Control gear for a robot track hangs on one panel, which is wired on the bench and then put in through a door opening that is 582 x 662 mm clear inside its gasket ledge. It hangs on four M6 studs, 500 mm apart across and 420 mm up. Their centre is the datum.

Ribs lie 233 above it. Cables enter from behind below the panel, up to 76 either side of the middle, with their tops 239 below the datum. A fitter must be able to draw them in.

It carries a servo drive (90 wide, M5 screws 252 apart upright), a mains filter and a resistor (each 50 wide, screws 212 apart), and three 240 mm DIN rails, 140 apart, with M5 screws at 200. That is about 8 kg. It all rides on a carriage at 1 m/s². The panel must earth what is screwed to it. 60 a year.

Bare metal contact is what the earthing needs, so the panel is S235 plate, laser-cut, tapped and zinc plated rather than painted. At 5 mm thick it takes M5 threads directly, and every unit goes on from the front.

The size is 530 x 450 mm. That leaves 15 mm from the centres of the four 6.6 mm stud holes to the edges, passes the door opening, and ends 8 mm under the ribs.

The lower edge would be only 14 mm above the thickest cable. A notch 250 mm wide and 40 mm deep raises that to 54 mm where the cables come in, enough for a hand to guide them. Its corners are rounded to 10 mm.

Drive, filter and resistor stand side by side on the left, the three DIN rails on the right. One more M5 thread, just above the notch, takes the panel's own earth wire.

CAD program (build123d, mm):

```python
"""Mounting panel."""

from collections import namedtuple
from build123d import *

DOWN = (0, 0, -1)


def row(count, pitch, middle=0):
    return [middle + (k - (count - 1) / 2) * pitch for k in range(count)]


def grid(xs, ys, *z):
    return [(x, y, *z) for x in xs for y in ys]


def corners(length, width, *z):
    return grid(row(2, length), row(2, width), *z)


PITCH = {4: 0.7, 5: 0.8, 6: 1, 8: 1.25, 10: 1.5, 12: 1.75, 16: 2, 20: 2.5}
CLEARANCE = {4: 4.5, 5: 5.5, 6: 6.6, 8: 9, 10: 11, 12: 13.5, 16: 17.5, 20: 22}
COUNTERBORE = {8: (15, 9), 12: (20, 13)}
COUNTERSINK = 2.24  # ISO 10642 head, in diameters
REAMING_STOCK = 0.2
PLATE = 5
PANEL_W = 530
PANEL_H = 450
PANEL_SCREWS = corners(500, 420)
PANEL_NOTCH_W, PANEL_NOTCH_H, PANEL_NOTCH_R = 250, 40, 10  # in the lower edge: room to draw those cables in
DIN_X = 120
DIN_YS = (140, 0, -140)
DIN_SCREW_XS = row(2, 200)
Unit = namedtuple("Unit", "x y w h depth")
SERVO_DRIVE, MAINS_FILTER, RESISTOR = Unit(-205, 50, 90, 230, 200), Unit(-120, 50, 50, 190, 90), Unit(-55, 50, 50, 190, 30)
PLATE_UNITS = (SERVO_DRIVE, MAINS_FILTER, RESISTOR)
LUG_L = 20
UNIT_SCREWS = [(u.x, u.y + y) for u in PLATE_UNITS for y in row(2, u.h + LUG_L + 2)]
DIN_SCREWS = grid([DIN_X + x for x in DIN_SCREW_XS], DIN_YS)
EARTH_STUD = (-60, -170)
Holes = namedtuple("Holes", "kind d depth points along pitch", defaults=(DOWN, None))
MOUNTING_PANEL_HOLES = [Holes("tapped", 5, PLATE, [(*p, PLATE) for p in [*UNIT_SCREWS, *DIN_SCREWS, EARTH_STUD]])]


def rounds(d, zs, points=((0, 0),), mode=Mode.ADD, plane=Plane.XY):
    """Cylinders square to a plane, between two heights."""
    with Locations(*[plane * Pos(x, y, sum(zs) / 2) for x, y in points]):
        Cylinder(d / 2, abs(zs[1] - zs[0]), mode=mode)


def pierce(d, zs, points=((0, 0),), plane=Plane.XY):
    rounds(d, zs, points, Mode.SUBTRACT, plane)


def slab(length, width, radius, zs, at=(0, 0), mode=Mode.ADD):
    """A plate with round corners, between two heights."""
    with BuildSketch(Plane.XY.offset(zs[0])) as outline, Locations(at):
        RectangleRounded(length, width, radius)
    extrude(outline.sketch, zs[1] - zs[0], mode=mode)


def tap_drill(holes):
    return round(holes.d - (holes.pitch or PITCH[holes.d]), 1)


def pilot_depth(holes):
    return holes.depth + 3 * PITCH[holes.d]


def drill(table):
    for holes in table:
        d, depth = holes.d, holes.depth
        with Locations(*[Plane(point, z_dir=-Vector(holes.along)) for point in holes.points]):
            if holes.kind == "counterbored":
                CounterBoreHole(CLEARANCE[d] / 2, COUNTERBORE[d][0] / 2, COUNTERBORE[d][1], depth)
            elif holes.kind == "countersunk":
                CounterSinkHole(CLEARANCE[d] / 2, COUNTERSINK * d / 2, depth, 90)
            else:
                Hole({"clear": CLEARANCE.get(d), "pilot": d - REAMING_STOCK}.get(holes.kind, d) / 2, depth)
            if holes.kind == "blind reamed":
                Hole((d - REAMING_STOCK) / 2, depth + 0.5)
                with Locations((0, 0, -depth - 0.5)):
                    Cone(0, (d - REAMING_STOCK) / 2, 0.3 * d, align=(Align.CENTER, Align.CENTER, Align.MAX), mode=Mode.SUBTRACT)
            if holes.kind == "blind":
                Hole(tap_drill(holes) / 2, pilot_depth(holes))


with BuildPart() as panel:
    slab(PANEL_W, PANEL_H, 5, (0, PLATE))
    slab(PANEL_NOTCH_W, 2 * PANEL_NOTCH_H, PANEL_NOTCH_R, (0, PLATE), (0, -PANEL_H / 2), Mode.SUBTRACT)
    pierce(CLEARANCE[6], (0, PLATE), PANEL_SCREWS)
    drill(MOUNTING_PANEL_HOLES)

result = panel.part
```
